Three motor leads leave an aluminium housing through a slot, and vibration would chafe them on its edges. This part protects them.
- The slot is 14 × 5.5 mm with round ends, and flares to 14.8 × 6.3 mm at its outer face. It passes through 7.25 mm of metal at its middle.
- The outer face is flat. The inner face is the wall of a 120.4 mm bore, whose axis runs across the slot's length.
- The leads are 2 mm thick and lie side by side at 4 mm pitch. They carry up to 395 V. Inside the housing the outer two turn aside, along the slot's length.
- It is fitted by hand from outside and must stay in without tools or glue.
- Oil mist and a warm winding are close by.
- One per motor, 20,000 a year.

Nitrile rubber stands the oil and gives enough to be pushed in by hand. The body fills the slot's narrow part and has a 0.9 mm wall, which leaves an opening of 12.2 × 3.7 mm. The three leads need 10 × 2 mm.

A flange 1 mm thick stops it on the outer face. On the inside, two barbs 6 mm long stand out 0.5 mm from the straight sides and catch behind the wall. They sit at the middle of the slot, where the bore's curve changes the wall by less than 0.1 mm, so 0.2 mm of play is enough. Their ends taper to lead them in.

The tube reaches 8.25 mm below the flange, 1 mm past the wall at the slot's middle. The bore's curve makes the wall 7.66 mm deep at the slot's ends, so a tube that ended flat at 7.25 mm would leave 0.4 mm of bare metal edge past the rubber, just where the outer leads turn aside. At 8.25 mm the rubber stands 0.6 mm past the metal there.

It is pressed in a shut mould that parts under the flange. The barbs are small enough to pull off the tool.

CAD program (build123d, mm):

```python
"""Lead bush. Lines the slot through which the phase leads leave the frame; it hangs by its flange at z = 0, and two barbs catch under the wall"""

import math
from build123d import *

GASKET_FITTED = 0.65
BASE_SEAT_Y = 63.8
BASE_Y = BASE_SEAT_Y + GASKET_FITTED
BASE_FLOOR = 3
LEAD_SLOT = (14, 5.5)
BUSH_WALL = 0.9
BUSH_LIP = 1  # the tube stands this far past the wall at the slot's middle; the bore's curve leaves 0.6 of it at the ends
SPIGOT_D = 120.4
CUT = Mode.SUBTRACT


def rect(a0, a1, b0, b1, radius=0):
    return [(a0, b0, radius), (a1, b0, radius), (a1, b1, radius), (a0, b1, radius)]


def around(at, a, b, radius=0):
    return rect(at[0] - a / 2, at[0] + a / 2, at[1] - b / 2, at[1] + b / 2, radius)


def outline(points):
    """A flat face through (a, b) or (a, b, corner radius), facing +z."""
    if sum(p[0] * q[1] - q[0] * p[1] for p, q in zip(points, [*points[1:], points[0]])) < 0:
        points = points[::-1]
    spots, stops = [Vector(*p[:2]) for p in points], []
    for k, p in enumerate(points):
        here, radius = spots[k], p[2] if len(p) > 2 else 0
        back, on = (spots[k - 1] - here).normalized(), (spots[(k + 1) % len(spots)] - here).normalized()
        half = math.radians(back.get_angle(on)) / 2
        reach = radius / math.tan(half)
        stops.append((here + back * reach, here + (back + on).normalized() * (radius / math.sin(half) - radius), here + on * reach) if radius else (here,))
    edges = []
    for stop, following in zip(stops, [*stops[1:], stops[0]]):
        edges += [Edge.make_three_point_arc(*stop)] if len(stop) == 3 else []
        edges += [Edge.make_line(stop[-1], following[0])] if (stop[-1] - following[0]).length > 1e-6 else []
    return Face(Wire(edges))


def across(axis, at, way=1):
    """The plane across an axis; its own x and y are the next two axes (X: y, z; Y: z, x; Z: x, y)."""
    normal, first = {"X": ((1, 0, 0), (0, 1, 0)), "Y": ((0, 1, 0), (0, 0, 1)), "Z": ((0, 0, 1), (1, 0, 0))}[axis]
    return Plane(Vector(normal) * at, first, Vector(normal) * way)


def pull(axis, start, end, points, draft=0, mode=Mode.ADD):
    """Extrudes an outline along an axis; with draft it narrows from start to end."""
    way = 1 if end > start else -1
    face, reach = outline([(p[0], way * p[1], *p[2:]) for p in points]), Vector(0, 0, abs(end - start))
    add(across(axis, start, way).location * (Solid.extrude_taper(face, reach, draft) if draft else Solid.extrude(face, reach)), mode=mode)


(length, width), reach = LEAD_SLOT, BASE_Y + BASE_FLOOR - SPIGOT_D / 2
with BuildPart() as bush:
    pull("Z", -reach - BUSH_LIP, 0, around((0, 0), length, width, width / 2))
    pull("Z", 0, 1, around((0, 0), length + 1.5, width + 2, width / 2 + 1))
    pull("Z", -reach - BUSH_LIP, 1, around((0, 0), length - 2 * BUSH_WALL, width - 2 * BUSH_WALL, width / 2 - BUSH_WALL), mode=CUT)
    barb = [(width / 2 - BUSH_WALL, -reach), (width / 2, -reach), (width / 2, -reach - 0.2), (width / 2 + 0.5, -reach - 0.2), (width / 2 - 0.3, -reach - 1.5), (width / 2 - BUSH_WALL, -reach - 1.5)]
    for hand in (1, -1):
        pull("X", -3, 3, [(hand * y, z) for y, z in barb])

result = bush.part
```
